A radio-controlled camera car has an upright plate over its front axle that carries the shocks. Branches and edges that pass over the bumper must not strike the middle of this plate. Design the guard in front of it.

Datum: the middle of the front axle; y forward, z up.

- The plate is 6 mm thick, with its front face at y = 3. It has two 4.5 mm holes at x = ±20, z = 63; screws come from behind.
- The bumper fills the space below z = 56.5 and reaches y = 111.
- Up to y = 50, the shocks leave 30 mm free on each side of the middle.
- It takes a 100 N shove backward at the middle of its front. It is not a lifting handle.
- Wet, mud and stones.
- 12 a year.

The guard has to reach forward over the bumper, pass between the shocks and hang on two screws. An open loop of round bar does this with little material. At 12 a year I sinter it in PA12, which gives the bends and pads in one piece without a mould.

The bar is 8 mm thick. It rises from the pads, then falls to a front bar at y = 92, with its corners bent to 20 mm. The front bar spans 60 mm between its corners. Taken as simply supported, 100 N gives 1,500 N mm and 30 MPa, below the roughly 45 MPa at which PA12 yields. A 6 mm cross bar ties the two legs at their highest point.

Each leg ends in an 11 mm pad, 16 mm long, with a 3.2 mm pilot hole 12 mm deep. An M4 × 16 thread-forming screw through the 6 mm plate gets 10 mm of thread there.

The part in CadQuery (millimetres):

```python
"""Nose loop, from the middle of the front axle. Forward is -y here, so the plate's front face lies at y = -3."""

import cadquery as cq

SIDES = (1, -1)
PILOT = {2.5: 2.0, 3: 2.4, 4: 3.2}  # for thread-forming screws in nylon
TOWER_T = 6
LOOP_SCREWS = (20, 63)


def both(points):
    """A half outline, followed by its mirror image about the v axis."""
    return [*points, *[(-u, *rest) for u, *rest in reversed(points) if u]]


def bent_bar(points, d, radius):
    """Sweeps a round bar through corners that are bent to a radius."""
    path = cq.Wire.makePolygon([cq.Vector(*p) for p in points]).fillet(radius)
    start = cq.Plane(origin=points[0], normal=cq.Vector(*points[1]) - cq.Vector(*points[0]))
    return cq.Workplane(start).circle(d / 2).sweep(path, transition="transformed")


x, z = LOOP_SCREWS
bar = bent_bar(both([(x, -16, z + 1), (22, -46, 78), (30, -92, 64)]), 8, 20)
strut = cq.Workplane("YZ", origin=(-22, -46, 76)).circle(6 / 2).extrude(44)

tower_face = cq.Workplane("XZ", origin=(0, -TOWER_T / 2, 0)).pushPoints([(s * x, z) for s in SIDES])
tower_pads = tower_face.circle(11 / 2).extrude(16)
pilot_holes = tower_face.circle(PILOT[4] / 2).extrude(12)

result = bar.union(strut).union(tower_pads).cut(pilot_holes)
```
